For a leopard figure in mid-stride, design the soft inner half of the leading right foreleg. A 26.9 mm steel pipe runs in the plane 90 mm right of the body's middle, where the outer half is glued on. From a foot plate whose top is 87 mm above the floor, the pipe rises straight to 300 mm, then slants back by 127 mm up to 490; its bends have a radius of 60 mm on the centre line. Two M8 screw heads, 13 mm wide and 8 high, stand on the plate 24 and 48 mm ahead of the pipe. Separate toes, 86 mm wide and centred 119 mm up, join in front, 81 mm ahead of the pipe. Above, the leg meets a rounded torso whose lowest line is about 350 mm up. A belly hatch 84 mm wide must pass down between the legs. The foam is covered with fur. Twenty a year.

The hatch sets the thickness. Its edge passes 42 mm from the middle and the leg's flat face lies at 90, so 48 mm is free. The leg's foam uses 37 to 43 mm, which leaves 5 mm at the thickest place for its fur and for air.

It is moulded polyurethane foam, flat on the pipe's plane and rounded inward, so it draws in one direction. A groove 28 mm wide and 13.5 deep takes half the pipe. At the foot a pocket reaches 12 mm above the plate and clears the 8 mm screw heads.

The top is cut to the torso's own surface, so the two meet without filling. Where that cut would run out to a feather edge at the glued face, it is squared off along the torso's outline, because thin foam tears in the mould and in the hand.

The model, in CadQuery:

```python
"""Right fore inner leg, in the figure's frame: x runs toward the tail, y to the right from the body's middle, and z up from the floor. The pipe's foot stands at x = -52."""

import math
import cadquery as cq

RAIL_LENGTH = 1320
TRACK_Y = 185
TUBE, CARRIAGE_Z = 30, 67
CARRIAGE_TOP = CARRIAGE_Z + TUBE / 2
LEG_Y = 90
PIPE_BEND_R = 60
PLATE_T = 5
FOOT_BOLTS = (24, 48)
SOLE_Z = CARRIAGE_TOP + PLATE_T
BAR, BAR_Z, SHOULDER_X = 35, 650, 75
BAR_BOTTOM, BAR_LENGTH = BAR_Z - BAR / 2, 207
LEG_CORE = [(-52, SOLE_Z), (-52, 300), (SHOULDER_X, 490), (SHOULDER_X, BAR_BOTTOM)]  # corners of the leg's tube: x, z
NECK_X = -70
CHEST_R, CHEST_Z, CHEST_H = 112, 533, 158
PAW_Z, PAW_H, PAW_W = 119, 36, 43
TORSO = [  # x, back, belly, five half widths from the back down
    (-70, 697, 373, 56, 97, 112, 97, 56),
    (-25, 728, 363, 61, 106, 122, 105, 59),
    (20, 747, 354, 71, 119, 134, 116, 63),
    (70, 745, 348, 73, 122, 138, 121, 66),
    (120, 740, 345, 66, 113, 132, 122, 70),
    (175, 761, 346, 67, 115, 138, 128, 76),
    (240, 780, 355, 70, 120, 144, 134, 80),
    (310, 789, 366, 72, 122, 145, 135, 82),
    (380, 793, 373, 72, 120, 140, 130, 80),
    (450, 790, 377, 69, 113, 127, 118, 76),
    (515, 780, 383, 76, 128, 141, 122, 74),
    (585, 763, 396, 78, 131, 145, 122, 66),
    (655, 735, 414, 73, 124, 139, 116, 58),
    (715, 701, 446, 62, 106, 120, 101, 52),
    (758, 664, 492, 46, 78, 89, 76, 42),
    (785, 626, 540, 25, 43, 50, 43, 25),
    (794, 594, 574, 5, 9, 10, 9, 5),
]
PAW_X = -133
SHOULDER = [(-2, 615, 122, 615, 32, 30), (30, 650, 90, 650, 12, 12)]
LEG = [  # from the paw up: x and z of the front, x and z of the back, half widths outside and inside
    (-116, 154, -94, 83, 42, 42), (-103, 161, -57, 98, 40, 40), (-93, 176, -24, 134, 39, 39), (-86, 202, -1, 180, 38, 37), (-83, 240, 6, 236, 39, 37), (-83, 295, 20, 296, 42, 38),
    (-83, 350, 52, 346, 47, 42), (-74, 410, 102, 402, 53, 44), (-54, 480, 140, 475, 56, 44), (-32, 550, 142, 548, 51, 40), *SHOULDER,
]
GROOVE_W = 28
FOAM_LAND = 6
INNER_LEG_TOP = 495


def eased(rows, count):
    """So many rows at even steps, on a smooth spline through the given ones."""
    steps = [math.dist(a, b) ** 0.75 for a, b in zip(rows, rows[1:])]
    rates = [[(v - u) / h for u, v in zip(a, b)] for a, b, h in zip(rows, rows[1:], steps)]
    slopes = [rates[0], *rates]
    for _ in range(30):
        inner = [[(3 * (p * k + q * h) - k * before - h * after) / (2 * (h + k)) for p, q, before, after in zip(a, b, u, v)]
                 for a, b, h, k, u, v in zip(rates, rates[1:], steps, steps[1:], slopes, slopes[2:])]
        slopes = [[(3 * p - q) / 2 for p, q in zip(rates[0], inner[0])], *inner, [(3 * p - q) / 2 for p, q in zip(rates[-1], inner[-1])]]
    out = []
    for i in range(count):
        s, k = i * sum(steps) / (count - 1), 0
        while k < len(steps) - 1 and s > steps[k]:
            s, k = s - steps[k], k + 1
        t, h = s / steps[k], steps[k]
        out.append([(1 + 2 * t) * (1 - t) ** 2 * a + t * (1 - t) ** 2 * h * p + t * t * (3 - 2 * t) * b + t * t * (t - 1) * h * q
                    for a, b, p, q in zip(rows[k], rows[k + 1], slopes[k], slopes[k + 1])])
    return out


def oval(width):
    return tuple(width * math.sin(k * math.pi / 6) for k in range(1, 6))


def half_section(row, side, y):
    """From a to b in the plane at y, swelling to that side by the row's half widths."""
    xa, za, xb, zb, *widths = row
    a, b, out, step = cq.Vector(xa, y, za), cq.Vector(xb, y, zb), cq.Vector(0, side, 0), math.pi / (len(widths) + 1)
    points = [a + (b - a) * ((1 - math.cos(k * step)) / 2) + out * w for k, w in enumerate((0, *widths, 0))]
    ways = [out * (w * step / math.sin(step)) for w in (widths[0], -widths[-1])]
    curve = cq.Edge.makeSpline(points, tangents=ways, parameters=list(range(len(points))), scale=False)
    return cq.Wire.assembleEdges([curve, cq.Edge.makeLine(b, a)])


def half_body(rows, side, y=0):
    return cq.Solid.makeLoft([half_section(row, side, y) for row in rows])


def torso_half():
    """The right half, closed in front by a dome."""
    dome = [(NECK_X - CHEST_R * math.sin(a), CHEST_Z + CHEST_H * math.cos(a), CHEST_Z - CHEST_H * math.cos(a), *oval(CHEST_R * math.cos(a)))
            for a in map(math.radians, (85, 68, 48, 25))]
    return half_body([(x, top, x, bottom, *widths) for x, top, bottom, *widths in eased(dome + TORSO, 36)], 1)


def leg_skin():
    rows = eased([(PAW_X, PAW_Z + PAW_H, PAW_X, PAW_Z - PAW_H, PAW_W, PAW_W), *LEG], 28)
    return half_body([(*row[:4], *oval(row[5])) for row in rows], -1, LEG_Y)


def leg_room():
    """What the tube and its bolts take from the foam, to both sides of the leg's plane."""
    foot, depth = LEG_CORE[0][0], BAR_LENGTH / 2 - LEG_Y
    line = cq.Wire.makePolygon([cq.Vector(x, LEG_Y, z) for x, z in LEG_CORE]).fillet(PIPE_BEND_R)
    groove = (
        cq.Workplane("XZ", origin=(0, LEG_Y, 0))
        .newObject([line])
        .toPending()
        .offset2D(GROOVE_W / 2)
        .extrude(depth, both=True)
    )
    bolts = (
        cq.Workplane("XY")
        .box(FOOT_BOLTS[1] + 22, 2 * depth, 24)
        .edges("|Y")
        .fillet(6)
        .translate((foot - FOOT_BOLTS[1] / 2, LEG_Y, SOLE_Z))
    )
    return groove.union(bolts)


def torso_outline(torso):
    """Takes the feather edge off an inner leg, where the torso meets its back."""
    plane = cq.Face.makePlane(4 * RAIL_LENGTH, 4 * RAIL_LENGTH, (0, LEG_Y - FOAM_LAND, 0), (0, -1, 0))
    face = torso.intersect(plane).Faces()[0]
    return cq.Solid.extrudeLinear(face, cq.Vector(0, -4 * FOAM_LAND, 0)).translate(cq.Vector(0, 2 * FOAM_LAND, 0))


def inner_leg_form():
    torso = torso_half()
    foam = cq.Workplane(obj=leg_skin()).cut(cq.Workplane(obj=torso_outline(torso))).cut(cq.Workplane(obj=torso))
    largest = max(foam.solids().vals(), key=lambda solid: solid.Volume())
    slab = (
        cq.Workplane("XY", origin=(0, 0, SOLE_Z))
        .box(2 * RAIL_LENGTH, 2 * TRACK_Y, INNER_LEG_TOP - SOLE_Z, centered=(True, True, False))
    )
    return cq.Workplane(obj=largest).intersect(slab)


result = inner_leg_form().cut(leg_room())
```
